Needed: a partition that keeps 2 g of soft grease in a gear case and out of the electric motor beside it. The gear case belongs to a hip drive with two per product, so 240 are wanted a year.

Datum: the floor of the motor's cup, on the common axis; z toward the motor.

- The cup is 81 across. Its floor has an opening of 64 into the gear case.
- Gears and ring screws stay below z -0.3.
- The rotor's flat web turns at z 0.7, at about 1,200 rpm unloaded.
- The sun gear, 8.0 over its teeth, passes through the middle and turns with the rotor. It is inserted from the motor side after this piece is in place.
- No load but splashed grease. The motor's winding makes the space warm.

There is 0.7 mm between the cup's floor and the turning rotor, so the partition has to be a flat sheet. At 0.3 mm it leaves 0.4 to the rotor. Aluminium 5052 is stiff enough to stay flat across the 64 mm opening and doesn't mind warmth or grease.

The outside is 80.8, which drops into the 81 cup and centres itself. That leaves a rim about 8 mm wide on the floor for adhesive. Screw heads would not fit under the rotor.

The hole is 8.6 across. The sun gear's teeth pass it with 0.3 mm all round, both when the motor is fitted and when it runs. A rubbing seal here would add drag to a joint that should move freely. The grease is soft but doesn't flow like oil, so a narrow gap is enough.

A laser cuts the disc in one step, with no tool to pay for.

The part in build123d (millimetres):

```python
"""Gear shield."""

from functools import cache
from build123d import *

GLUE = 0.1
SHIELD_T, SHIELD_BORE = 0.3, 8.6                     # it shuts the gear case, with 2 g of NLGI 2 grease, off from the motor
CUP_BORE = 81


def boss(d, z0, z1, spots=((0, 0),), plane=Plane.XY, mode=Mode.ADD):
    """Round bosses from z0 to z1 on the piece in hand."""
    with Locations(*[plane * Pos(x, y, (z0 + z1) / 2) for x, y in spots]):
        Cylinder(d / 2, abs(z1 - z0), mode=mode)


def bore(d, z0, z1, spots=((0, 0),), plane=Plane.XY):
    boss(d, z0, z1, spots, plane, Mode.SUBTRACT)


@cache
def make_gear_shield():
    """Bonded on the cup's floor."""
    with BuildPart() as p:
        boss(CUP_BORE - 2 * GLUE, 0, SHIELD_T)
        bore(SHIELD_BORE, 0, SHIELD_T)
    return p.part


result = make_gear_shield()
```
